Design the frame that carries a walking toy's crank motion down to a hub. The origin lies midway between the two crank axes, with the frame at the centre of its circle; x is the walking direction, y is up.

Two greased acetal eccentrics, 8.8 mm across and 18.9 mm apart, move it round a circle of 3 mm radius at 120 rpm. Beside them it has 4.0 mm between a gear and the case wall. A shaft, 2 mm hexagon, passes through its plane at y -7. Case walls stand at x ±18.9, and fixed bosses up to 4.7 mm across at (±16, 10).

The hub's socket is 6.88 x 4.88 mm, long side in x, with 1.5 mm corners. It runs from y -19.3 to a washer at -26.9, through which a 2.2 mm tapping screw reaches 8 mm upward. Another frame's stem runs 5.2 mm from this one's mid-plane.

The hub loads it with up to 31 N in any direction parallel to its plane, at y -26. This load acts on the hub's axis, 3.8 mm from the frame's mid-plane, toward the other frame. We need 100,000 a year.

The frame runs on acetal, so I make it in PA6: unlike plastics wear each other less. It is injection moulded as one flat piece with a stem.

It is 3.6 mm thick, which leaves 0.2 mm on each side in the 4 mm gap. The two straps are bored 8.9 mm and have 1.7 mm walls; at their closest they pass the case's bosses by about 0.5 mm. The shaft needs a 9 mm eye: 4.5 less the 3 mm throw and the hexagon's 1.15 mm corner leaves 0.35 mm.

A triangular gusset gathers both straps into the stem. With 31 N across at y -26, the stem is worst at y -16.2, where the gusset is no wider than the stem: 31 × 9.8 / 32 = 9.5 MPa. As the hub's axis lies 3.8 mm to the side, the same load twists the stem by 31 × 3.8 = 118 N mm, which adds 118 / 36 = 3.3 MPa of shear. Together they make √(9.5² + 3 × 3.3²) = 11 MPa, which is little for nylon even when damp.

The stem is 6.8 x 4.8 mm, to fill the socket with 0.04 mm a side, and its edges are chamfered 0.5 mm at the end. The screw's pilot hole runs 12.4 mm up and also cores the thick stem.

CAD program (FreeCAD, mm):

```python
"""Short frame."""

import math
import FreeCAD as App
import Part
from FreeCAD import Vector

CORE_DRAFT = 0.55
PILOT = 1.7
UPPER_HIP = 57.5
LOWER_HIP = 42
THROW = 3
TAIL = 13.5
TAIL_RISE = 1
LIFT = math.degrees(math.asin(THROW / TAIL))
LEVELS = [hip + s * TAIL_RISE * math.cos(math.radians(LIFT)) for hip, s in ((UPPER_HIP, 1), (LOWER_HIP, -1))]  # heights of the two frames' hubs above the floor, at mid stroke
HUB_JOINT = -0.9
FRAME_T = 3.6
ECCENTRIC_R = 4.4
STRAP = 1.7
GUSSET = 16.8
STEM, STEM_R, STEM_TOP, STEM_CORE = (6.8, 4.8), 1.5, 14.5, 18  # along and across the way that it walks
MODULE = 0.5
DRIVE_PINION = 14
WHEEL = 33
CRANK_CENTRES = MODULE * (DRIVE_PINION + WHEEL) / 2
CLUTCH = (0, 77.5)
CRANK_SPREAD = 7 * 360 / (DRIVE_PINION + WHEEL)  # whole teeth between the two meshes keep the cranks parallel
CRANK = (CRANK_CENTRES * math.sin(math.radians(CRANK_SPREAD)), CLUTCH[1] + CRANK_CENTRES * math.cos(math.radians(CRANK_SPREAD)))


def mirrored(*right):
    """A symmetric face from the corners of its right half, bottom to top."""
    corners = [*right, *[(-x, y) for x, y in right[::-1] if x]]
    points = [Vector(x, y, 0) for x, y in corners]
    return Part.Face(Part.makePolygon(points + points[:1]))


def slope(height, draft):
    return abs(height) * math.tan(math.radians(draft))


def disc(r, thickness, at):
    """A cylinder along z, centred on z = 0."""
    return Part.makeCylinder(r, thickness, Vector(*at, -thickness / 2))


def stem_core(level):
    """The pilot hole in a stem runs on as its core."""
    tip = level + HUB_JOINT - CRANK[1]
    length = min(tip + STEM_CORE, -STEM_TOP) - tip
    r = (PILOT + 0.08) / 2
    return Part.makeCone(r, r - slope(length, CORE_DRAFT), length, Vector(0, tip, 0), Vector(0, 1, 0))


level = LEVELS[0]

eye, eye_r, strap, tip = (0, CLUTCH[1] - CRANK[1]), THROW + 1.5, ECCENTRIC_R + 0.05, level + HUB_JOINT - CRANK[1]
cranks = [(s * CRANK[0], 0) for s in (-1, 1)]

stem = Part.makeBox(STEM[0], -STEM_TOP - tip, STEM[1], Vector(-STEM[0] / 2, tip, -STEM[1] / 2))
stem = stem.makeFillet(STEM_R, [e for e in stem.Edges if e.BoundBox.YLength > 1])
stem = stem.makeChamfer(0.5, [e for e in stem.Edges if e.BoundBox.YLength < 0.1])

gusset = mirrored((STEM[0] / 2 - STEM_R, -GUSSET - 1.2), (CRANK[0] + 4.4, -4), (CRANK[0], 0))
gusset.translate(Vector(0, 0, -FRAME_T / 2))
frame = gusset.extrude(Vector(0, 0, FRAME_T))
bar = Part.makeBox(2 * CRANK[0], 2, FRAME_T, Vector(-CRANK[0], 2.6, -FRAME_T / 2))
straps = [disc(strap + STRAP, FRAME_T, at) for at in cranks]
part = frame.multiFuse([*straps, disc(eye_r + STRAP, FRAME_T, eye), bar]).removeSplitter()
part = part.fuse(stem).removeSplitter()

for at in cranks:
    part = part.cut(disc(strap, 2 * FRAME_T, at))
part = part.cut(disc(eye_r, 2 * FRAME_T, eye))
part = part.cut(stem_core(level))

result = part.removeSplitter()
Part.show(result)
```
